- Joins the nylon socket frame of an above-knee leg to the coupling under it, from inside the frame.
- Datum: centre of the floor's upper face. The floor is 10.6 mm thick, and it creeps under steady pressure.
- Below the floor lies a steel plate, 48 square and 4 thick. Four M6×16 screws come up through it on a 36 mm square.
- Above, a soft plastic socket rests on this part. One central M8×0.5 screw, entering from above, holds it down.
- Worst load: the wearer's 1,226 N, and 152 N m about the crosswise axis when the knee's brake gives way.
- The screws must stay tight for years of walking.
- 600 a year.

Screws that clamp nylon lose their tension as it creeps. So four bosses go down through the floor, and the steel plate lands on them, metal on metal. They are 10.5 long in a floor of 10.6, which squeezes the nylon by 0.1 before they land.

The moment pulls two screws with about 152 / 0.036 / 2 = 2.1 kN each. The M6 threads run through boss and plate, 15.5 long, and a 16 mm screw fills 12 of that after the steel plate. The bosses are 8.6 across.

The plate is 5 thick, a 60 mm disc cut to 55 square, and spreads the load over the floor. Four pockets from below, 15 across, save weight. They leave a skin of 1.5 under the soft socket. The M8×0.5 thread goes through the middle.

I mill it from 7075 plate, bosses first, and face the bosses to suit each floor.

The part in CadQuery (millimetres):

```python
"""Anchor."""

import cadquery as cq

PLATE_SCREW = 6
PLATE_PITCH = 36
FLOOR_T = 10.6
ANCHOR_T, ANCHOR_D, ANCHOR_W, ANCHOR_BOSS, ANCHOR_SQUEEZE, ANCHOR_POCKET, ANCHOR_POCKET_R, ANCHOR_SKIN = 5, 60, 55, 8.6, 0.1, 15, 16, 1.5
BOSS_L = FLOOR_T - ANCHOR_SQUEEZE
CAP_SCREW_THREAD = 8

plate = (
    cq.Workplane("XY")
    .circle(ANCHOR_D / 2)
    .extrude(ANCHOR_T)
    .intersect(cq.Workplane("XY").rect(ANCHOR_W, ANCHOR_W).extrude(ANCHOR_T))
)

bosses = (
    cq.Workplane("XY")
    .rarray(PLATE_PITCH, PLATE_PITCH, 2, 2)
    .circle(ANCHOR_BOSS / 2)
    .extrude(-BOSS_L)
)

pockets = (
    cq.Workplane("XY")
    .polarArray(ANCHOR_POCKET_R, 0, 360, 4)
    .circle(ANCHOR_POCKET / 2)
    .extrude(ANCHOR_T - ANCHOR_SKIN)
)

anchor = (
    plate.union(bosses)
    .cut(pockets)
    .copyWorkplane(cq.Workplane("XY", origin=(0, 0, ANCHOR_T)))
    .rarray(PLATE_PITCH, PLATE_PITCH, 2, 2)
    .hole(PLATE_SCREW)
    .copyWorkplane(cq.Workplane("XY", origin=(0, 0, ANCHOR_T)))
    .pushPoints([(0, 0)])
    .hole(CAP_SCREW_THREAD)
)

result = anchor
```
